An inductive safety switch must see when a kiosk's steel door is shut. The door's skin is too far away, so something on the door has to come closer.

- The switch is fixed to the cabinet. Its sensing face is 18 mm wide and 22 mm high, and looks squarely at the door.
- With the door shut, that face stands 38.5 mm from the inside of the door's skin.
- The switch senses steel up to 20 mm away.
- It sits 923 mm from the hinge line, and the door may sag or shift by a few millimetres.
- The door is welded up and painted afterwards.
- 200 pieces a year.

The switch wants a flat steel face near it, held firmly on the door. A strip of 1.52 mm DC01, 24 mm high, is laser-cut and folded into a U. Its two legs are welded to the door's skin, and painted with it.

The legs are 34.5 mm long, which leaves a 4 mm gap to the switch. That is room for the door to settle without touching. The signal then drops once the door has moved about 16 mm at this point, or 1 degree of swing.

The U is 60 mm wide outside. Between its bends about 54 mm are flat, so an 18 mm sensing face stays covered even if the door hangs to one side. In height it covers the face with only 1 mm to spare above and below. A door that sags by 3 mm leaves 2 mm of the face uncovered; whether the signal then holds is to be tested.

The part in build123d (millimetres):

```python
"""Switch target. The steel that the door switch senses.

y counts inward from the door's outer face, so the legs start at SHEET, on the inside of the skin. x and z count from the switch's middle."""

import math
from build123d import *

SHEET = 1.52
X, Y, Z = Vector(1, 0, 0), Vector(0, 1, 0), Vector(0, 0, 1)
FRONT = 58  # the cabinet's face that carries the switch
SWITCH_HIGH = 18  # how far the switch stands out from it, toward the door
SWITCH_GAP = 4


def span(middle, size):
    return middle - size / 2, middle + size / 2


def plane(way, at):
    """The sketch plane square to an axis. Its coordinates are y, z for X; x, z for Y; x, y for Z."""
    return Plane.YZ.offset(at) if way == X else Plane.XZ.offset(-at) if way == Y else Plane.XY.offset(at)


def outline(points, radii=0):
    """A polygon with rounded corners."""
    points = [Vector(p) for p in points]
    radii = radii if isinstance(radii, (list, tuple)) else [radii] * len(points)
    edges, ends = [], []
    for k, (p, r) in enumerate(zip(points, radii)):
        a, b = (points[k - 1] - p).normalized(), (points[(k + 1) % len(points)] - p).normalized()
        half = math.radians(a.get_angle(b)) / 2
        run = r / math.tan(half) if r else 0
        ends.append((p + a * run, p + b * run))
        if r:
            edges.append(Edge.make_three_point_arc(p + a * run, p + (a + b).normalized() * (r / math.sin(half) - r), p + b * run))
    edges += [Edge.make_line(ends[k - 1][1], e[0]) for k, e in enumerate(ends) if (ends[k - 1][1] - e[0]).length > 1e-6]
    face = Face(Wire(edges))
    return face if face.normal_at().Z > 0 else -face


def prism(way, face, between, mode=Mode.ADD):
    """Extrudes a flat shape along an axis, between two levels."""
    with BuildSketch(plane(way, between[0])) as sketch:
        add(face)
    extrude(sketch.sketch, amount=between[1] - between[0], dir=way, mode=mode)


def folded(way, path, between, t=SHEET, radii=None):
    """A bent strip, its bends along an axis. The metal lies to the left of the path; radii are the inner ones."""
    path, inner, near, far = [Vector(p) for p in path], [], [], []
    for k, p in enumerate(path):
        a = (p - path[k - 1]).normalized() if k else (path[1] - p).normalized()
        b = (path[k + 1] - p).normalized() if k < len(path) - 1 else a
        inner.append(p + Z.cross(a + b) * (t / (1 + a.dot(b))))
        r, left = radii[k - 1] if radii and 0 < k < len(path) - 1 else t, a.cross(b).Z
        near.append(0 if abs(left) < 1e-6 else r + t * (left > 0))
        far.append(0 if abs(left) < 1e-6 else r + t * (left < 0))
    prism(way, outline(path + inner[::-1], near + far[::-1]), between)


face = FRONT - SWITCH_HIGH - SWITCH_GAP
with BuildPart() as part:
    folded(Z, [(30, SHEET), (30, face), (-30, face), (-30, SHEET)], span(0, 24))

result = part.part
```
